First link of a prosthetic little finger, between knuckle and middle joint. Datum: the knuckle's axis; the finger points forward, its back is up.
- Knuckle: a fixed tongue, 12.6 mm wide and 4.5 in radius, on a 3 × 18 mm pin. Above the axis the palm's fixed hood ends 0.3 behind it, but a bar on the hood reaches 1.4 ahead of it, from 9.4 up.
- Middle joint 33.5 ahead: the next link's cheeks stand 10.6 apart, with a radius of 3.5, on a 2.5 mm pin.
- Both joints bend from 0 to 90° and stop when straight.
- Torsion springs round both pins open the finger; each has a straight leg to hold here.
- A 0.8 mm cord runs 4.8 below the first axis and 4.15 below the second, with up to 67 N. It needs bends of at least 3 mm radius.
- A steel link, 0.91 × 2.6 mm, crosses from a pin 2.8 ahead and 5.3 up to one 5.5 beyond the middle joint and 2.7 below it, 2.6 mm off centre on the thumb side. The first pin sits in a fixed lug of 2.1 mm radius, which reaches from 5 mm on the thumb side to 1 mm on the other.
- A rubber grip goes on the palm side, and two trims on the back.
- 20 N of a hanging bag anywhere along it. 100 a year.

So many slots cross inside this link that printing is the natural way to make it. PA12 takes the knocks, and the pin holes are reamed afterwards.

At the knuckle two cheeks grip the 3 mm pin, each 2.4 mm wide. The cord's 67 N and the bag's 20 N give about 6 N/mm² on 14.4 mm²; the steel link adds to this. At the front a tongue 10 mm wide turns on the next pin with a 2.6 mm bore, and a slot in it houses the spring.

Above each axis the end is cut square as a backstop; below it slopes at 45°, so that two such slopes meet at 90°. The cord's channel has a 3 mm radius at both mouths. The steel link swings in a lane 1.4 mm wide beside it.

On the palm side the nylon narrows to a core that carries the cord and that the rubber wraps. Shallow recesses on the back locate the trims. The link is about 18 mm wide.

Over the first 13 mm the back stands 1 mm higher, and the rear trim's recess with it. Without this rise two walls near the knuckle would be too thin to print: 8.55 - 8.29 = 0.26 mm between the rear trim's recess and the steel link's lane, and almost nothing over the thumb-side edge of the fixed lug's pocket. Only the backstop's top stays 9 mm above the axis, with the 14° lean over it, to clear the hood's bar. That leaves 8.55 + 1 - 8.29 = 1.26 mm under the recess, and 9 - 8.29 = 0.71 mm over the pocket, about the least that prints well in PA12. The rise slopes down at 45° before it reaches the front trim, and ends on each flank in a ledge of less than 0.5 mm. The rear trim keeps its shape and sits 1 mm higher.

The part in CadQuery (millimetres):

```python
"""Little base segment."""

import math
import cadquery as cq

PLAY = 0.3  # between printed faces that move
BOND = 0.08  # glue line


class KNUCKLE:
    barrel, fork, cheek = 4.5, 6.6, 9
    pin_d, flex = 3, 90
    slot, spring_y = (-3.3, 4.2), 1
    tendon, lip = 4.8, 3
    wire, coil, turns = 0.7, 7.6, 7


class SMALL_JOINT:
    barrel, fork, cheek = 3.5, 5.3, 7.4
    pin_d, flex = 2.5, 90
    slot, spring_y = (-3.3, 3.2), 0.5
    tendon, lip = 4.15, 3
    wire, coil, turns = 0.5, 5.8, 8


PIN_PLAY, LEAD_IN = 0.1, 0.3  # pin seats and bores are reamed
SPRING_LEG, LEG_PLAY, COIL_GAP = 8, 0.6, 0.05
TENDON_D = 0.8
CHANNEL_D = 2
LUG_AT = (2.8, 5.3)
LUG_R = 2.1
LUG_Y = (-5, 1)
COUPLER_LANE = (KNUCKLE.slot[0], -1.9)
COUPLER_EYE = 4
LENGTH, GIRTH = 33.5, 0.9
BASE_ROWS = [(-0.1, 10.1, 10.3, 8.4), (0.2, 10.2, 10.5, 8.5), (0.5, 9.8, 9.9, 8.2), (0.8, 9.2, 8.8, 7.6), (1.16, 8.6, 7.8, 7.2)]
PAD_SEAM = 1  # the grip pad begins this far under the joint axes
KEEL = [(6.3, 0), (4.9, -3.6), (1.8, -6.1)]  # half section of the rigid core inside a pad
LIP = (2, 2.5)  # where the tendon bears on a segment the core runs out to the skin: length there, half width
COUPLER_LIP = (8.5, 4.2)  # the same where the coupler swings out beside the tendon
NOTCH, PAD_NOTCH = (2.2, 1), (-6, -PAD_SEAM)  # side notches: length, depth; heights of the one under the seam
PLATE_SUNK = 0.65
PLATE_REACH = 11.6
STUD_X = 8.8
STUD_Z = (9.6, 13.2)
STUD_FOOT = (8, 6.4)
BACK_RISE = 1  # of the back and the stud near the knuckle: it leaves a wall over the lug's pocket and the coupler's lane
KNUCKLE_HEAD = (-8, 0, -7.6, 9)
ROOT_LEAN = 14


def tan(degrees):
    return math.tan(math.radians(degrees))


def block(x0, x1, y0, y1, z0, z1):
    corner = (min(x0, x1), min(y0, y1), min(z0, z1))
    return cq.Workplane("XY").box(abs(x1 - x0), abs(y1 - y0), abs(z1 - z0), centered=False).translate(corner)


def rod(a, b, d, d_end=None):
    """A cylinder, or a cone, from a to b."""
    a, run = cq.Vector(a), cq.Vector(b) - cq.Vector(a)
    if d_end:
        return cq.Workplane(obj=cq.Solid.makeCone(d / 2, d_end / 2, run.Length, a, run))
    return cq.Workplane(obj=cq.Solid.makeCylinder(d / 2, run.Length, a, run))


def barrel(radius, y0, y1):
    return rod((0, y0, 0), (0, y1, 0), 2 * radius)


def prism(axis, outline, a, b):
    """An outline in the two other coordinates, drawn out along that axis from a to b."""
    plane, way = {"x": ("YZ", 1), "y": ("XZ", -1), "z": ("XY", 1)}[axis]
    return cq.Workplane(plane).workplane(offset=way * a).polyline(outline).close().extrude(way * (b - a))


def running(steps):
    """The distance covered at the start and after each step."""
    run = [0]
    for step in steps:
        run.append(run[-1] + step)
    return run


def reached(run, s):
    """Index of the last mark at or before s."""
    return sum(mark <= s for mark in run) - 1


def even(rows, count):
    """Rows at even steps, on curves that pass through the given ones and never overshoot them."""
    steps = [math.hypot(b[0] - a[0], max(abs(v - u) for u, v in zip(a[1:5], b[1:5]))) for a, b in zip(rows, rows[1:])]
    rates = [[(v - u) / h for u, v in zip(a, b)] for a, b, h in zip(rows, rows[1:], steps)]
    slopes = [rates[0], *([2 * p * q / (p + q) if p * q > 0 else 0 for p, q in zip(a, b)] for a, b in zip(rates, rates[1:])), rates[-1]]
    run, out = running(steps), []
    for i in range(count):
        s = i * run[-1] / (count - 1)
        k = min(reached(run, s), len(steps) - 1)
        t, h = (s - run[k]) / steps[k], steps[k]
        out.append([(1 + 2 * t) * (1 - t) ** 2 * a + t * (1 - t) ** 2 * h * p + t * t * (3 - 2 * t) * b + t * t * (t - 1) * h * q
                    for a, b, p, q in zip(rows[k], rows[k + 1], slopes[k], slopes[k + 1])])
    return out


def section(x, y0, y1, z0, z1, above, below, mid):
    """The outline across X: two half superellipses that meet at height mid."""
    y, half, edges, spans = (y0 + y1) / 2, (y1 - y0) / 2, [], 8
    for high, power in ((z1 - mid, above), (z0 - mid, below)):
        turns = [k * math.pi / 200 for k in range(201)]
        fine = [cq.Vector(x, y + half * math.copysign(abs(math.cos(t)) ** (2 / power), math.cos(t)), mid + high * round(math.sin(t), 9) ** (2 / power)) for t in turns]
        run = running((b - a).Length for a, b in zip(fine, fine[1:]))
        points = [fine[0]]
        for k in range(1, spans):
            s = run[-1] * k / spans
            i = reached(run, s)
            points.append(fine[i] + (fine[i + 1] - fine[i]) * ((s - run[i]) / (run[i + 1] - run[i])))
        points.append(fine[-1])
        ends = [cq.Vector(0, 0, sign * math.copysign(run[-1] / spans, high)) for sign in (1, -1)]
        edges.append(cq.Edge.makeSpline(points, tangents=ends, parameters=[float(k) for k in range(spans + 1)], scale=False))
    return cq.Wire.assembleEdges(edges)


def segment_skin(grow=0.0):
    """A smooth solid along X through the rows, larger all round by grow."""
    rows = [(t * LENGTH, -w * GIRTH, w * GIRTH, -down, up * GIRTH, 2.4, 2.1, (up * GIRTH - down) / 2 + 0.08 * w) for t, w, up, down in BASE_ROWS]
    wires = [section(x, y0 - grow, y1 + grow, z0 - grow, z1 + grow, *rest) for x, y0, y1, z0, z1, *rest in even(rows, 6)]
    return cq.Workplane(obj=cq.Solid.makeLoft(wires))


def raised_back():
    """The higher back over the first 13; it slopes down before the front plate, and ends above the cheeks."""
    return segment_skin().translate((0, 0, BACK_RISE)).intersect(prism("y", [(-1, 5), (18.5, 5), (8.5, 15), (-1, 15)], -15, 15))


def plate_zone(grow):
    """The plan of the joint plate, drawn up from just over the barrel: a point along the segment and two wings."""
    reach, waist = PLATE_REACH * GIRTH, 3.3 * GIRTH
    half = [(reach + grow, 0.8 + grow), (reach - 1 + grow, 1.7 + grow), (0.6 * reach, waist + grow), (3.3 + grow, 5.3 * GIRTH + grow),
            (2 + grow, 6.8 * GIRTH + grow), (2 + grow, 12), (-1, 12)]
    outline = half + [(x, -y) for x, y in reversed(half)]
    return prism("z", [(LENGTH - x, y) for x, y in outline], SMALL_JOINT.barrel + 0.1 - grow, 20)


PAD_SPAN = (KNUCKLE.barrel + 1.6, LENGTH - SMALL_JOINT.barrel - 1.8)


def keel():
    """The rigid core that a grip pad wraps; it carries the tendon."""
    start, end = PAD_SPAN
    pad = 1.08 * GIRTH
    outline = [(y * pad, z) for y, z in KEEL] + [(-y * pad, z) for y, z in reversed(KEEL)]
    core = prism("x", outline, start, end)
    length, half = LIP
    core = core.union(block(start, BASE_ROWS[1][3] * tan(KNUCKLE.flex / 2) + length, -half, half, -10, -1))
    length, half = COUPLER_LIP
    return core.union(block(end, LENGTH - BASE_ROWS[3][3] * tan(SMALL_JOINT.flex / 2) - length, -half, half, -10, -1))


def pad_zone():
    start, end = PAD_SPAN
    return block(start, end, -15, 15, -15, -PAD_SEAM)


def spring_width(h):
    """From leg to leg."""
    return h.turns * (h.wire + COIL_GAP)


def leg_hole(h, side):
    """A slanted hole holds the spring's leg at its mouth and at its tip; side is 1 in the outer segment, -1 in the inner."""
    mouth = math.sqrt((h.barrel + 0.2) ** 2 - ((h.coil - h.wire) / 2) ** 2)
    ends = [(side * x, h.spring_y + side * spring_width(h) / 2, h.coil / 2 + LEG_PLAY * (0.5 - (x - mouth) / (SPRING_LEG - mouth))) for x in (-0.5, SPRING_LEG + 1)]
    return rod(*ends, h.wire + LEG_PLAY)


def fold(h, side):
    """All that lies beyond a segment's end: a backstop above the axis, a slope below it that lets the joint close."""
    return prism("y", [(0, 0), (0, 25), (-side * 30, 25), (-side * 30, -25), (side * 25 * tan(h.flex / 2), -25)], -25, 25)


def cheeks(h):
    return [barrel(h.barrel, side * h.fork, side * h.cheek) for side in (1, -1)]


def fork_cuts(h):
    """Room for the tongue, the pin's seat with its lead-in, and the hole for the spring's leg. The seat goes through, so that the pin can be pressed out."""
    mouth = [(0, h.cheek + step, 0) for step in (-2 * LEAD_IN, LEAD_IN)]
    return [barrel(h.barrel + PLAY, -h.fork, h.fork), barrel(h.pin_d / 2, -15, 15), rod(*mouth, h.pin_d - 2 * LEAD_IN, h.pin_d + 4 * LEAD_IN), leg_hole(h, 1)]


def tongue(h):
    return barrel(h.barrel, PLAY - h.fork, h.fork - PLAY)


def tongue_cuts(h):
    """Room for the cheeks and for the spring, and the bore that runs on the pin."""
    mouth = [(0, h.fork - PLAY + step, 0) for step in (-2 * LEAD_IN, LEAD_IN)]
    return [*(barrel(h.barrel + 0.5, side * (h.fork - PLAY), side * 15) for side in (1, -1)), barrel(h.barrel + 0.2, *h.slot),
            barrel((h.pin_d + PIN_PLAY) / 2, -15, 15), rod(*mouth, h.pin_d - 2 * LEAD_IN, h.pin_d + 4 * LEAD_IN), leg_hole(h, -1)]


def side_notches():
    length, depth = NOTCH
    x, (_, half, up, down) = LENGTH * 0.49, BASE_ROWS[2]
    cuts = []
    for z0, z1 in ((2.2, 4.8), PAD_NOTCH):
        z = (z0 + z1) / 2
        flank = half * GIRTH * (1 - (abs(z) / ((up * GIRTH if z > 0 else down) + 1)) ** 2.4) ** (1 / 2.4)
        cuts += [block(x - length / 2, x + length / 2, side * (flank - depth), side * 15, z0, z1) for side in (1, -1)]
    return cuts


def lip_centre(h):
    """Centre of the arc over which the tendon enters a segment, as x and z."""
    depth = h.tendon + TENDON_D / 2 + h.lip
    return max(depth * tan(h.flex / 2), h.barrel + 1.5), -depth


def channel():
    """The tendon's way through a segment: its floor falls away in an arc at each mouth."""
    (x0, z0), (x1, z1) = lip_centre(KNUCKLE), lip_centre(SMALL_JOINT)
    x1 = LENGTH - x1
    r0, r1 = KNUCKLE.lip, SMALL_JOINT.lip
    top = 90 + math.degrees(math.atan2(z1 - z0, x1 - x0) + math.asin((r1 - r0) / math.hypot(x1 - x0, z1 - z0)))
    first, second = (
        [(x + r * math.cos(math.radians(angle)), z + r * math.sin(math.radians(angle))) for angle in angles]
        for x, z, r, angles in ((x0, z0, r0, (170, 140, top)), (x1, z1, r1, (top, 50, 10)))
    )
    floor = [first[-1], second[0]]
    last = LENGTH + 1
    return (
        cq.Workplane("XZ")
        .moveTo(*first[0])
        .threePointArc(first[1], first[2])
        .lineTo(*second[0])
        .threePointArc(second[1], second[2])
        .lineTo(last, second[-1][1])
        .lineTo(last, floor[1][1] + CHANNEL_D)
        .lineTo(floor[1][0], floor[1][1] + CHANNEL_D)
        .lineTo(floor[0][0], floor[0][1] + CHANNEL_D)
        .lineTo(-1, floor[0][1] + CHANNEL_D)
        .lineTo(-1, first[0][1])
        .close()
        .extrude(CHANNEL_D / 2, both=True)
    )


def lug(grow=0.0):
    """Carries the coupler's pin, ahead of the knuckle's backstop."""
    (x, z), r, ys = LUG_AT, LUG_R + grow, (LUG_Y[0] - grow, LUG_Y[1] + grow)
    return barrel(r, *ys).translate((x, 0, z)).union(block(-1, x, *ys, z - r, z + r))


def coupler_way():
    """What the coupler sweeps in a base segment."""
    eye = COUPLER_EYE / 2 + PLAY
    top, end, ys = math.hypot(*LUG_AT) + eye, LENGTH, (LUG_Y[0] - PLAY, LUG_Y[1] + PLAY)
    return [lug(PLAY), barrel(top, *ys).intersect(block(-1, LUG_AT[0] + 1, *ys, LUG_AT[1], top)),
            prism("y", [(-1, top), (5, top), (9, top - 0.9), (end - 4, 0.8), (end, 0.8), (end, -9), (end - 7, -9), (4, -1.5), (-1, -1.5)], *COUPLER_LANE)]


def stud_seat():
    x, y = (size / 2 + 0.1 for size in STUD_FOOT)
    place = (STUD_X * GIRTH, 0, (GIRTH - 1) * BASE_ROWS[1][2] + BACK_RISE)
    return block(-x, x, -y, y, STUD_Z[0], 20).translate(place)


piece = segment_skin().union(raised_back())

# seat of the joint plate
piece = piece.cut(plate_zone(0.2).cut(segment_skin(-PLATE_SUNK - BOND)))

piece = piece.cut(fold(KNUCKLE, 1))
# the root leans away from the knuckle's hood, all but the backstop
piece = piece.cut(
    prism("y", [(0, 0), (0, 15), (15 * tan(ROOT_LEAN), 15)], -15, 15)
    .cut(block(-1, 5, -KNUCKLE.fork, KNUCKLE.fork, 0, KNUCKLE_HEAD[3]))
)
for cheek in cheeks(KNUCKLE):
    piece = piece.union(cheek)
for tool in fork_cuts(KNUCKLE):
    piece = piece.cut(tool)

nose_at = (LENGTH, 0, 0)
piece = piece.cut(fold(SMALL_JOINT, -1).translate(nose_at)).union(tongue(SMALL_JOINT).translate(nose_at))
for tool in tongue_cuts(SMALL_JOINT):
    piece = piece.cut(tool.translate(nose_at))

piece = piece.cut(stud_seat()).cut(pad_zone().cut(keel()))
for tool in [*coupler_way(), channel(), *side_notches()]:
    piece = piece.cut(tool)

result = piece
```
